This pinion brings motor torque into a planetary stage: 1.86 N·m at peak, 3,000 rpm, shared by three planets. The ring has 78 teeth and stands still, and the carrier must turn 9.67 times slower than the pinion.

Take the rear face of the front bearing as datum.

- Front bearing: 3 mm bore, 4 mm wide, ahead of the datum. A disc is screwed on from the front by an M2 screw and clamps its inner ring to the pinion; the screw reaches 3 mm past the pinion's front end.
- Planets: 34 teeth, module 0.5, 20°, no profile shift, teeth 0.026 mm thinner than standard, centres 11 mm from the axis, from 0.35 to 7.35 mm behind the datum.
- Rotor hub: from 8.8 to 15.3 mm behind the datum, 10 mm outside diameter. Its bore will be cut to suit your pinion.

Aim for about 0.05 mm of play in each mesh. Grease lubrication; 1,000 a year.

Since 1 + 78/9 = 9.67, the pinion has 9 teeth. So few teeth would be undercut at standard height. The standard centre distance would also be (9 + 34) × 0.25 = 10.75 mm, not 11. A profile shift of 0.54 cures both. The tips are turned to 5.85 mm, and each tooth is 0.026 mm thinner for the play, which with the planets' own 0.026 mm comes to 0.052 mm.

At peak each mesh passes about 270 N through very small teeth, so I use 16MnCr5, hobbed and case-hardened.

The same teeth run on for 6.3 mm as a spline in the rotor hub, topped to 5.38 mm. That takes one hobbing pass and no separate coupling.

The front journal is 2.99 mm across and 3.9 mm long, 0.1 mm shorter than the bearing, so the screwed-on disc bears on the ring and not on the journal. An M2 thread in it leaves only 0.5 mm of wall, so the hard case starts behind the thread.

CAD program (FreeCAD, mm):

```python
"""Sun gear. The front bearing's rear face, the brief's datum, is at z = -5.5; +z points to the front."""

import math
import FreeCAD as App
import Part
from FreeCAD import Vector

EDGE = 0.3  # broken edges and lead-ins
FINE_EDGE = 0.2
BEARING_FIT = 0.01  # of a ball bearing's ring: tight where it is pressed, loose where it slides
PITCH = {2: 0.4, 2.5: 0.45, 3: 0.5, 4: 0.7}  # ISO metric coarse
FRONT_BEARING = (3, 5.2, 8.4, 10, 4)  # 623
SUN_NOSE_D = FRONT_BEARING[0] - BEARING_FIT
Z_FRONT_BEARING, Z_REAR_BEARING = -1.5, -14.3  # their front faces
Z_GEARS = Z_FRONT_BEARING - FRONT_BEARING[4]
MODULE, PRESSURE_ANGLE = 0.5, 20  # a stock hob
SUN_TEETH = 9
SUN_SHIFT, SUN_TIP_D = 0.54, 5.85
THINNING = 0.026
SPLINE_TIP_D = 5.38
Z_SPLINE = Z_REAR_BEARING
Z_SUN_END = -20.6
Z_SUN_NOSE, SUN_THREAD_DEPTH = Z_FRONT_BEARING - 0.1, 3.7
SMALL_M = 2

AXIS = Vector(0, 0, 1)


def polar(radius, angle):
    return Vector(radius * math.cos(math.radians(angle)), radius * math.sin(math.radians(angle)), 0)


def chamfered(corners):
    """(radius, z) points of a turned outline from its (diameter, z) or (diameter, z, chamfer) corners."""
    points, out = [(c[0] / 2, c[1]) for c in corners], []
    for k, (corner, here) in enumerate(zip(corners, points)):
        if len(corner) == 2:
            out.append(here)
            continue
        for other in (points[k - 1], points[(k + 1) % len(points)]):
            share = corner[2] / math.dist(here, other)
            out.append((here[0] + (other[0] - here[0]) * share, here[1] + (other[1] - here[1]) * share))
    return out


def turned(*corners):
    points = [Vector(r, 0, z) for r, z in chamfered(corners)]
    section = Part.Face(Part.makePolygon(points + points[:1]))
    return section.revolve(Vector(0, 0, 0), AXIS, 360)


def turned_edge(tip_d, z, toward):
    """The ring that is turned off the tips of teeth or lobes which end at z and run that way from there."""
    return turned((tip_d - 2 * FINE_EDGE, z), (tip_d + 2 * FINE_EDGE, z), (tip_d + 2 * FINE_EDGE, z + toward * 2 * FINE_EDGE))


def drilled_depth(size, depth):
    return depth + 1.6 * PITCH[size]


def flank(teeth, shift, thinning, root_d, tip_d, count=5):
    """(radius, half angle of the tooth) along an involute flank, from root to tip."""
    alpha = math.radians(PRESSURE_ANGLE)
    base = MODULE * teeth / 2 * math.cos(alpha)
    half = (math.pi / 2 + 2 * shift * math.tan(alpha) - thinning / MODULE) / teeth + math.tan(alpha) - alpha
    first, last = (math.sqrt(max((d / 2 / base) ** 2 - 1, 0)) for d in (root_d, tip_d))
    rolls = [first + (last - first) * k / (count - 1) for k in range(count)]
    return [(base * math.hypot(1, t), math.degrees(half - t + math.atan(t))) for t in rolls]


def root_diameter(teeth, shift=0):
    return MODULE * (teeth - 2.5 + 2 * shift)


def gear_face(teeth, shift, thinning, root_d, tip_d, arcs=1):
    """An involute outline with a tooth on +x; for inner teeth it is the hole."""
    side = flank(teeth, shift, thinning, root_d, tip_d, 2 * arcs + 1)
    foot, step = side[0][1], 360 / teeth
    edges = []
    for middle in (k * step for k in range(teeth)):
        for way in (-1, 1):
            points = [polar(r, middle + way * a) for r, a in side]
            for k in range(arcs):
                edges.append(Part.Arc(*points[2 * k:2 * k + 3]).toShape())
            if side[0][0] > root_d / 2 + 1e-3:
                edges.append(Part.LineSegment(polar(root_d / 2, middle + way * foot), points[0]).toShape())
        edges.append(Part.Arc(*(polar(tip_d / 2, middle + way * side[-1][1]) for way in (-1, 0, 1))).toShape())
        edges.append(Part.Arc(*(polar(root_d / 2, middle + a) for a in (foot, step / 2, step - foot))).toShape())
    return Part.Face(Part.Wire(Part.sortEdges(edges)[0]))


SUN_FORM = (SUN_TEETH, SUN_SHIFT, THINNING, root_diameter(SUN_TEETH, SUN_SHIFT), SUN_TIP_D)

# Each flank is hobbed 0.003 thinner toward the motor, to even out the wind-up; the teeth are drawn straight
sun = gear_face(*SUN_FORM, arcs=2).translated(Vector(0, 0, Z_GEARS)).extrude(Vector(0, 0, Z_SUN_END - Z_GEARS))
sun = sun.cut(turned_edge(SUN_TIP_D, Z_GEARS, -1))
# The teeth run on, topped, as the spline in the rotor hub
sun = sun.cut(turned((SUN_TIP_D + 1, Z_SPLINE), (SPLINE_TIP_D, Z_SPLINE), (SPLINE_TIP_D, Z_SUN_END + EDGE),
                     (SPLINE_TIP_D - 2 * EDGE, Z_SUN_END), (SUN_TIP_D + 1, Z_SUN_END)))
nose = turned((0, Z_SUN_NOSE), (SUN_NOSE_D, Z_SUN_NOSE, FINE_EDGE), (SUN_NOSE_D, Z_GEARS), (0, Z_GEARS))
sun = sun.fuse(nose).removeSplitter()
for radius, depth in ((SMALL_M / 2, SUN_THREAD_DEPTH),
                      ((SMALL_M - PITCH[SMALL_M]) / 2, drilled_depth(SMALL_M, SUN_THREAD_DEPTH))):
    sun = sun.cut(Part.makeCylinder(radius, depth, Vector(0, 0, Z_SUN_NOSE - depth)))

result = sun
Part.show(result)
```
